- Carries two motors and a tilting wrist at the end of a painting robot's arm. Datum: the tilt axis on the arm's centre line; x forward, y left, z up.
- Neck: face at x −314, spigot 79 mm, four M6 at ±37, ±37, pin 6 mm at y 40, z 27.5, cable way 72 mm.
- Motors, 60 mm square, lie across at x −227.5 (from the left) and −140 (from the right). Four M5 at ±39, ±35 about each, in the planes y ±64. Screwed covers close both planes.
- Left: tilt reducer, body 72 mm, flange 93 mm seated at y 58, eight M4 on 82 mm.
- Right: bearing 60 × 78 × 10, shoulder at y −54, kept in by a plate on three M4 on 88 mm; seal 72 mm outside.
- Air tubes' clips: one M4 in each of the planes y ±64, at x −58, z 22. Mastering gauge: 4 mm hole in the top, at x 0, y −56.
- Tilting body: 93 mm wide, sweeps 78 mm behind the axis, enters from the front.
- Load 20 kg, 220 mm ahead. Solvent mist; 15 mbar inside.
- 300 a year.

One casting holds both sides of the tilt axis, so its bores can be cut in line. A356 keeps it light, and sand cores form the motor room and the fork's gap. The mould parts at y 0, with 1.2° of draft to each side.

The fork's gap is 98 mm wide at mid-height, narrows to about 96 mm at top and bottom, and reaches about 94 mm behind the axis, which clears the 93 mm body and its 78 mm sweep. The cheeks are 15 mm thick at mid-height. On the left a recess takes the reducer's flange and leaves about 9 mm under it. On the right the bearing is pressed in by 0.02 mm against its shoulder, with the seal on the inner side.

The walls above and below the motors are 11 mm, enough for M4 cover screws in their edges with over 3 mm of metal on each side. Pillars carry the motors' M5 threads.

At the neck the payload asks 20 × 9.81 × 0.534 = 105 N m. Spread over two M6 screws 74 mm from the other pair, that is about 0.7 kN each.

CAD program (build123d, mm):

```python
"""Wrist box. The origin lies on the arm's centre line, 770 behind the tilt axis; x is forward, y left and z up."""

import functools
import math
from typing import NamedTuple
from build123d import *

FORE_L = 770  # x of the tilt axis
WRIST = (FORE_L, 0)
CENTRE = (0, 0)
DRAFT = 1.2  # of all sand castings
STOCK = 3  # left on cast faces that are machined
LEAD = 0.6  # lead-in chamfer of seats and spigots
BORING_HEAD, MILLED = 100, 0.12  # a wider seat is circled with an end mill, and gets so much more room for its scatter; so does a milled pilot
SEAT = 0.02  # a press seat is so much under its ring or pin
DOWEL_L = {4: 10, 6: 16, 8: 20}  # ISO 2338
ZERO_D, ZERO_DEPTH = 4, 6  # a pair of holes across each joint takes the two prongs of the mastering gauge at its zero
PITCH = {3: 0.5, 4: 0.7, 5: 0.8, 6: 1, 8: 1.25, 10: 1.5, 12: 1.75, 16: 2}
POINT = 140
JIG_POINT = 118
GLANDS = {2: (3, 1.5), 1.5: (2.2, 1.1)}  # width and depth of a face groove, by cord: 25 % squeeze, 70 % full
PLANES = {"X": Plane.YZ, "Y": Plane.XZ, "Z": Plane.XY}
CUT = Mode.SUBTRACT
Z = Vector(0, 0, 1)


def spot(axis, level, u, v):
    return Vector({"X": (level, u, v), "Y": (u, level, v), "Z": (u, v, level)}[axis])


def sign(x):
    return 1 if x > 0 else -1


def polar(r, angle, centre=CENTRE):
    return centre[0] + r * math.cos(math.radians(angle)), centre[1] + r * math.sin(math.radians(angle))


def ring(pcd, count, start=0, centre=CENTRE):
    return [polar(pcd / 2, start + k * 360 / count, centre) for k in range(count)]


def corners(du, dv, centre=CENTRE):
    return [(centre[0] + a * du, centre[1] + b * dv) for a, b in ((1, 1), (-1, 1), (-1, -1), (1, -1))]


def circle(d, centre=CENTRE):
    """An outline is a list of circles (u, v, r) with a band laid round them anticlockwise; a negative r is a hollow."""
    return [(*centre, d / 2)]


def rounded(points, radius=0):
    """The outline of a polygon; a third number at a corner is its own radius."""
    if sum(p[0] * q[1] - q[0] * p[1] for p, q in zip(points, points[1:] + points[:1])) < 0:
        points = points[::-1]
    out = []
    for p, q, s in zip(points[-1:] + points[:-1], points, points[1:] + points[:1]):
        a, b = Vector(q[0] - p[0], q[1] - p[1]).normalized(), Vector(s[0] - q[0], s[1] - q[1]).normalized()
        turn = math.atan2(a.cross(b).Z, a.dot(b))
        r = q[2] if len(q) > 2 else radius
        inward = (b - a).normalized() * (r / math.cos(turn / 2))
        out.append((q[0] + inward.X, q[1] + inward.Y, r * sign(turn)))
    return out


def oblong(u0, u1, v0, v1, radius):
    return rounded([(u0, v0), (u1, v0), (u1, v1), (u0, v1)], radius)


def grown(outline, by):
    return [(u, v, r + by) for u, v, r in outline]


def flipped(points):
    """The other half of a polygon that is symmetric about v = 0."""
    return [(p[0], -p[1], *p[2:]) for p in points[::-1]]


def arcs(outline):
    """Each circle of an outline with the directions of the band's normal where it arrives and leaves."""
    if len(outline) == 1:
        return [(*outline[0], 0, 180), (*outline[0], 180, 360)]
    normal = [math.degrees(math.atan2(q[1] - p[1], q[0] - p[0]) - math.acos((p[2] - q[2]) / math.dist(p[:2], q[:2]))) for p, q in zip(outline, outline[1:] + outline[:1])]
    return [(u, v, r, a, a + (b - a) % 360 - 360 * (r < 0)) for (u, v, r), a, b in zip(outline, normal[-1:] + normal[:-1], normal)]


def band(outline, place):
    """The outline as a wire; place(u, v) gives its points."""
    if len(outline) == 1:
        u, v, r = outline[0]
        across, up = place(u + 1, v) - place(u, v), place(u, v + 1) - place(u, v)
        return Wire([Edge.make_circle(r, Plane(place(u, v), across, across.cross(up)))])
    bends = [[place(*polar(r, t, (u, v))) for t in (a, (a + b) / 2, b)] for u, v, r, a, b in arcs(outline)]
    edges = []
    for bend, following in zip(bends, bends[1:] + bends[:1]):
        if (bend[0] - bend[2]).length > 1e-6:
            edges.append(Edge.make_three_point_arc(*bend))
        edges.append(Edge.make_line(bend[2], following[0]))
    return Wire(edges)


def sketch(axis, level, outline):
    return Face(band(outline, lambda u, v: spot(axis, level, u, v)))


def slab(axis, outline, a, b, mode=Mode.ADD):
    """A straight extrusion from level a to level b."""
    return add(Solid.extrude(sketch(axis, a, outline), spot(axis, b - a, 0, 0)), mode=mode)


def turned(axis, profile, centre=CENTRE, mode=Mode.ADD):
    """A revolve of (diameter, level) corners; a third number rounds the corner."""
    section = band(rounded([(p[0] / 2, *p[1:]) for p in profile]), lambda r, level: spot(axis, level, centre[0] + r, centre[1]))
    return add(Solid.revolve(Face(section), 360, Axis(spot(axis, 0, *centre), spot(axis, 1, 0, 0))), mode=mode)


def swept(axis, outline, profile, mode=Mode.ADD):
    """A body with a shaped wall: profile lists (inset from the outline, level, corner radius) from one flat end to the other."""
    if len(outline) == 1:
        u, v, r = outline[0]
        return turned(axis, [(0, profile[0][1]), *[(2 * (r - p[0]), *p[1:]) for p in profile], (0, profile[-1][1])], (u, v), mode)
    far = 4000
    section = rounded([(-far, profile[0][1]), *[(-p[0], *p[1:]) for p in profile], (-far, profile[-1][1])])
    ends = [[e for e in band(section, lambda out, level: spot(axis, level, *polar(r + out, t, (u, v)))).edges() if (e @ 0.5 - spot(axis, 0, u, v)).cross(spot(axis, 1, 0, 0)).length < far / 4]
            for u, v, r, a, b in arcs(outline) for t in (a, b)]
    bends, faces, normal = arcs(outline), [], PLANES[axis].z_dir
    for k, (u, v, r, a, b) in enumerate(bends):
        nu, nv, nr = bends[(k + 1) % len(bends)][:3]
        run = spot(axis, 0, *polar(nr, b, (nu, nv))) - spot(axis, 0, *polar(r, b, (u, v)))
        faces += [Face.revolve(e, abs(b - a), Axis(spot(axis, 0, u, v), normal * sign(b - a))) for e in ends[2 * k]]
        faces += [Face.extrude(e, run) for e in ends[2 * k + 1]]
    rim = [polar(r, t, (u, v)) for u, v, r, a, b in arcs(section) for t in (a, b)]
    for level in (profile[0][1], profile[-1][1]):
        faces.append(sketch(axis, level, grown(outline, max(out for out, h in rim if abs(h - level) < 1e-6))))
    return add(Solid(Shell(faces)).fix(), mode=mode)


def taper(length):
    return abs(length) * math.tan(math.radians(DRAFT))


def drafted(axis, outline, a, b, edge=0, back=None, back_edge=0, mode=Mode.ADD):
    """A cast extrusion: full size at level a, with draft toward b (and toward back, on the other side of a), and a rounded edge."""
    behind = [] if back is None else [(taper(back - a), back, back_edge)]
    return swept(axis, outline, [*behind, (0, a), (taper(b - a), b, edge)], mode)


class Pocket(NamedTuple):
    """A machined face or seat: all inside the outline is cut away from top to floor. With lead, its mouth at top is chamfered; an island stays."""
    axis: str
    outline: list
    top: float
    floor: float
    lead: float = 0
    island: list = None

    def solids(self):
        way = sign(self.top - self.floor)
        with BuildPart(mode=Mode.PRIVATE) as room:
            if self.lead:
                swept(self.axis, self.outline, [(0, self.floor), (0, self.top - way * self.lead), (-self.lead - 0.1, self.top + way * 0.1)])
            else:
                slab(self.axis, self.outline, self.floor, self.top)
            if self.island:
                slab(self.axis, self.island, self.floor, self.top + way, CUT)
        return room.solids()


class Holes(NamedTuple):
    """Holes from the level mouth to the level end. fit: "drill", "ream" or "tap" (d is the thread); head: a counterbore (diameter, its top), whose floor is the mouth; sink: a countersink's diameter."""
    axis: str
    spots: list
    mouth: float
    end: float
    d: float
    fit: str = "drill"
    blind: bool = False
    head: tuple = None
    sink: float = 0
    pitch: float = 0
    point: float = POINT

    def core(self):
        size = self.d - {"tap": self.pitch or PITCH.get(self.d), "ream": 0.2, "drill": 0}[self.fit]
        return size if self.fit == "drill" else round(size, 1) if size < 13 else size // 0.25 * 0.25

    def run_out(self):
        """How far the drill goes on at its full diameter; in a jig the reamer follows it all the way."""
        return {"tap": 2 * (self.pitch or PITCH.get(self.d, 1)), "ream": 0.6 * (self.point != JIG_POINT), "drill": 0}[self.fit] if self.blind else 0

    def solids(self):
        way = sign(self.end - self.mouth)
        top = [(0, self.head[1]), (self.head[0], self.head[1]), (self.head[0], self.mouth), (self.d, self.mouth)] if self.head else [(0, self.mouth), (self.d, self.mouth)]
        if self.sink:
            top[-1:] = [(self.sink, self.mouth), (self.d, self.mouth + way * (self.sink - self.d) / 2)]
        foot, tip = self.end + way * self.run_out(), way * self.core() / 2 / math.tan(math.radians(self.point / 2))
        step = [(self.core(), self.end), (self.core(), foot)] if self.run_out() else []
        with BuildPart(mode=Mode.PRIVATE) as hole:
            turned(self.axis, [*top, (self.d, self.end), *step, (0, foot + tip * self.blind)])
        return [hole.solid().moved(Location(spot(self.axis, 0, *s))) for s in self.spots]

    def places(self, level=None):
        """Where screws stand that go in at the mouth, or at another level."""
        out = spot(self.axis, sign(self.mouth - self.end), 0, 0)
        return [Location(Plane(spot(self.axis, self.mouth if level is None else level, *s), z_dir=out)) for s in self.spots]

    def threads(self, male=False):
        return [{"male": male, "d": self.d, "pitch": self.pitch or PITCH[self.d], "from": spot(self.axis, self.mouth, *s), "to": spot(self.axis, self.end, *s)} for s in self.spots]


def tapped(axis, spots, size, mouth, end, blind=True, **more):
    return Holes(axis, spots, mouth, end, size, "tap", blind, **more)


def dowelled(axis, spots, d, mouth, way, under=0):
    """Blind holes for half of a dowel pin; with under, it is pressed in."""
    return Holes(axis, spots, mouth, mouth + way * (DOWEL_L[d] / 2 + 0.5), d - under, "ream", True)


def zero_hole(axis, at, mouth):
    """It goes in toward the joint's axis, which lies at level 0."""
    return Holes(axis, [at], mouth, mouth - sign(mouth) * ZERO_DEPTH, ZERO_D, "ream", True, point=JIG_POINT)


def bore(axis, d, top, floor, centre=CENTRE, lead=LEAD):
    return Pocket(axis, circle(d + MILLED * (lead > 0 and d > BORING_HEAD), centre), top, floor, lead)


class ORing(NamedTuple):
    bore: float
    cord: float = 2

    def groove(self, axis, face, way, centre=CENTRE):
        """In a face that looks along way."""
        (width, depth), middle = GLANDS[self.cord], self.bore + self.cord
        return Pocket(axis, circle(middle + width, centre), face, face - way * depth, island=circle(middle - width, centre))


COLLAR_RING = ORing(82)


def machine(*features, at=Pos()):
    for feature in features:
        add([at * solid for solid in feature.solids()], mode=CUT)


COLLAR_X = 440
COLLAR_W = 92
NECK_X1 = 456
WRIST_X0 = 470
WRIST_H = 106
WRIST_Y = 64
FORK_X = 676
FORK_Y = 48
NOSE = 22  # height of the chamfer at the wrist box's rear corners
WRIST_SIDE = [(FORE_L + 58, WRIST_H / 2 - 28), (FORE_L + 30, WRIST_H / 2), (WRIST_X0 + 14, WRIST_H / 2), (WRIST_X0, WRIST_H / 2 - NOSE)]


@functools.cache
def wrist_box_body():
    with BuildPart() as body:
        drafted("Y", grown(rounded(WRIST_SIDE + flipped(WRIST_SIDE), 8), 1), 0, WRIST_Y + STOCK, back=-WRIST_Y - STOCK)
        drafted("Y", oblong(NECK_X1 - STOCK, WRIST_X0 + 20, -COLLAR_W / 2, COLLAR_W / 2, 3), 0, COLLAR_W / 2, 1, back=-COLLAR_W / 2, back_edge=1)
    return body.part


SW_BODY = 72
SW_OD = 93
SW_SEAT = 31
SW_PCD = 82
BELT_PITCH = 5
PULLEY_TEETH = 24
J5_BELT, J6_BELT = 575, 400
NECK_BORE = 72
COLLAR_PILOT = 79
COLLAR_SPOTS = corners(37, 37)
COLLAR_DOWEL = Holes("X", [(40, 27.5)], NECK_X1, COLLAR_X, 6 - SEAT, "ream")
BELT_SPAN = lambda length: (length - PULLEY_TEETH * BELT_PITCH) / 2
J5_MOTOR_X, J6_MOTOR_X = FORE_L - BELT_SPAN(J5_BELT), FORE_L - BELT_SPAN(J6_BELT)
WRIST_ROOM = oblong(WRIST_X0 + 16, FORK_X - 11, -42, 42, 8)
PILLAR_X = 39
PILLAR_Z = 35
PILLAR_D = 14
J5_FACE = 27
BIG_BEARING = (60, 78, 10)
FORK_SEAL = (59, SW_BODY, 5)
BEARING_Y = BIG_BEARING[2] - WRIST_Y
COVER_SPOTS = [(x, side * z) for x, z in ((495, 47.5), (592, 47.5), (698, 47.5), (FORE_L + 38, 38)) for side in (1, -1)]
WRIST_SIDES = [Pocket("Y", grown(rounded(WRIST_SIDE + flipped(WRIST_SIDE), 8), 3), side * (WRIST_Y + STOCK), side * WRIST_Y) for side in (1, -1)]
WRIST_COVER_TAPS = [tapped("Y", COVER_SPOTS, 4, side * WRIST_Y, side * (WRIST_Y - 10)) for side in (1, -1)]
WRIST_PLATE_TAPS = [tapped("Y", corners(PILLAR_X, PILLAR_Z, (x, 0)), 5, side * WRIST_Y, side * (WRIST_Y - 11)) for side, x in ((1, J5_MOTOR_X), (-1, J6_MOTOR_X))]
WRIST_J5_WELL = bore("Y", SW_OD + 1, WRIST_Y, J5_FACE + SW_SEAT, WRIST, 0)
WRIST_J5_BORE = bore("Y", SW_BODY, WRIST_J5_WELL.floor, FORK_Y - 2, WRIST)
WRIST_J5_TAPS = tapped("Y", ring(SW_PCD, 8, 22.5, WRIST), 4, WRIST_J5_WELL.floor, FORK_Y - 1, False)
WRIST_BEARING = bore("Y", BIG_BEARING[1] - SEAT, -WRIST_Y, BEARING_Y, WRIST)
WRIST_SEAL = bore("Y", FORK_SEAL[1], BEARING_Y, 2 - FORK_Y, WRIST, 0.4)
WRIST_CLAMP_TAPS = tapped("Y", ring(88, 3, 60, WRIST), 4, -WRIST_Y, 8.5 - WRIST_Y)
CLIP_X, CLIP_Z, CLIP_ARM = FORE_L - 58, 32, 10  # the ends of the air tubes are clipped here
WRIST_CLIP_TAPS = [tapped("Y", [(CLIP_X, CLIP_Z - CLIP_ARM)], 4, side * WRIST_Y, side * (WRIST_Y - 7)) for side in (1, -1)]
WRIST_ZERO = zero_hole("Z", (FORE_L, 8 - WRIST_Y), WRIST_H / 2)
WRIST_BACK = Pocket("X", oblong(-49, 49, -49, 49, 0), NECK_X1 - 2 * STOCK, NECK_X1)
WRIST_SEAT = bore("X", COLLAR_PILOT, NECK_X1, NECK_X1 + 4, lead=0.4)
WRIST_GROOVE = COLLAR_RING.groove("X", NECK_X1, -1)
WRIST_TAPS = tapped("X", COLLAR_SPOTS, 6, NECK_X1, NECK_X1 + 16)
WRIST_DOWEL = dowelled("X", COLLAR_DOWEL.spots, 6, NECK_X1, 1)


@functools.cache
def wrist_box_rooms():
    """The motors' room with its openings, and the gap of the fork."""
    with BuildPart() as room:
        drafted("Y", grown(WRIST_ROOM, 1), 0, WRIST_Y + 35, back=-WRIST_Y - 35)
        for taps in WRIST_PLATE_TAPS:
            for s in taps.spots:
                drafted("Y", [(*s, PILLAR_D / 2 + 1.5), (s[0], s[1] + sign(s[1]) * 14, PILLAR_D / 2 + 2)], sign(taps.mouth) * (WRIST_Y + 36), sign(taps.mouth) * 26, 3, mode=CUT)
        turned("X", [(0, NECK_X1 - 46), (NECK_BORE + 2, NECK_X1 - 45), (NECK_BORE + 2, WRIST_X0 + 20), (0, WRIST_X0 + 20)])
    with BuildPart() as gap:
        drafted("Z", oblong(FORK_X - 1, FORE_L + 100, -FORK_Y - 1, FORK_Y + 1, 8), 0, WRIST_H / 2 + 20, back=-WRIST_H / 2 - 20)
    return room.part, gap.part


def level(frame, z, flip=False):
    return frame * Pos(0, 0, z) * Rot(180 * flip, 0, 0)


def way(frame, direction=Z):
    return (frame * Pos(direction)).position - frame.position


with BuildPart() as box:
    add(wrist_box_body())
    add(list(wrist_box_rooms()), mode=CUT)
    machine(*WRIST_SIDES, *WRIST_COVER_TAPS, *WRIST_PLATE_TAPS, WRIST_J5_WELL, WRIST_J5_BORE, WRIST_J5_TAPS, WRIST_BEARING, WRIST_SEAL, WRIST_CLAMP_TAPS, *WRIST_CLIP_TAPS)
    machine(WRIST_BACK, WRIST_SEAT, WRIST_GROOVE, WRIST_TAPS, WRIST_DOWEL, WRIST_ZERO)

result = box.part
```
